- Cross member between the two tiers at a server's front. It ties the lower frames together, and a small card cage hangs from it and lifts out with it.
- Datum: its underside (z = 0), the front face (y = 0, rearward positive), the centre line (x = 0).
- Below: M3 threads at x = −116, −62, 48 and 70, y = 8.5; a 3 mm peg, 0.6 mm high, at (105, 7.5). The hanging sheet parts lie around x = −31 and x = 15; the second also reaches under the thumbscrew at (−8.3, 6.5), where it has a 5.6 mm hole.
- Above: a card tray slides past at z = 2.2. Its M3 thumbscrew comes down at (−8.3, 6.5) and reaches to z = −1.
- Tabs on both sides, above the tie, occupy x beyond 117.6 as far back as y = 3.1. The tie must lift straight up past them.
- Side rails start at y = 16.
- 2,000 a year.

The sliding tray leaves 0.2 mm above this part, so no fastener may stand proud. A countersunk M3 head is about 1.9 mm deep, and that settles the thickness: 2 mm takes in the whole head.

It is a flat blank of galvanised steel, 252 × 15 mm, done on the turret punch with no bends. The front corners step back to y = 3.6 beyond x = 117, which clears the tabs by about half a millimetre when the cage is lifted out.

The thumbscrew gets an extruded collar on the underside, so its thread is 3.1 mm long. Four countersunk rivets hold the parts that hang below. A 3.4 mm hole drops over the peg and locates the right end, which has no screw.

The model, in FreeCAD:

```python
"""Front tie. Its underside is at z = 41.2 here, not at 0; x and y are as in the brief."""

import FreeCAD as App
import Part
from FreeCAD import Vector

RIVET_HOLE = 2.6
RIVET_SINK = 4
M3, M3_CLEAR, COLLAR_H, M3_SINK = 3, 3.4, 1.1, 6.72
TIER_Z = 41.2
FLANGE_Y = 14
TIE_T, TIE_PEG = 2, (105, 7.5)
TRAY_HALF = 126
KNOB_X = 120.4
KNOB_MID = (-8.3, 6.5)
TAB_X = KNOB_X - 2.8

TIE_RIVETS = [(4, 9), (26, 9), (-35.5, 10.5), (-27, 10.5)]
TIE_SCREWS = [(x, 8.5) for x in (-116, -62, 48, 70)]


def area(u0, u1, v0, v1, r):
    """Plate of the tie's thickness with rounded corners."""
    box = Part.makeBox(u1 - u0, v1 - v0, TIE_T, Vector(u0, v0, TIER_Z))
    upright = [e for e in box.Edges if abs(e.tangentAt(e.FirstParameter).z) > 0.9]
    return box.makeFillet(r, upright)


def hole(x, y, d):
    """Drill through the plate and the collar."""
    return Part.makeCylinder(
        d / 2, TIE_T + COLLAR_H + 2, Vector(x, y, TIER_Z - COLLAR_H - 1)
    )


def sink(x, y, d, sink_d):
    """90 degree countersink from the top face down to a hole of diameter d."""
    return Part.makeCone(
        sink_d / 2, d / 2, (sink_d - d) / 2, Vector(x, y, TIER_Z + TIE_T), Vector(0, 0, -1)
    )


plate = area(0.6 - TAB_X, TAB_X - 0.6, 0, FLANGE_Y + 1, 1).fuse(
    area(-TRAY_HALF, TRAY_HALF, 3.6, FLANGE_Y + 1, 1)  # the ends pass behind the rails' tabs
).removeSplitter()

# Extruded and tapped M3
collar = Part.makeCylinder(
    (M3 + TIE_T) / 2, COLLAR_H, Vector(*KNOB_MID, TIER_Z - COLLAR_H)
)

cutters = [hole(*TIE_PEG, M3_CLEAR), hole(*KNOB_MID, M3)]
for x, y in TIE_RIVETS:
    cutters += [hole(x, y, RIVET_HOLE), sink(x, y, RIVET_HOLE, RIVET_SINK)]
for x, y in TIE_SCREWS:
    cutters += [hole(x, y, 3.8), sink(x, y, 3.8, M3_SINK)]

tie = plate.fuse(collar).cut(cutters).removeSplitter()

result = tie
Part.show(result)
```
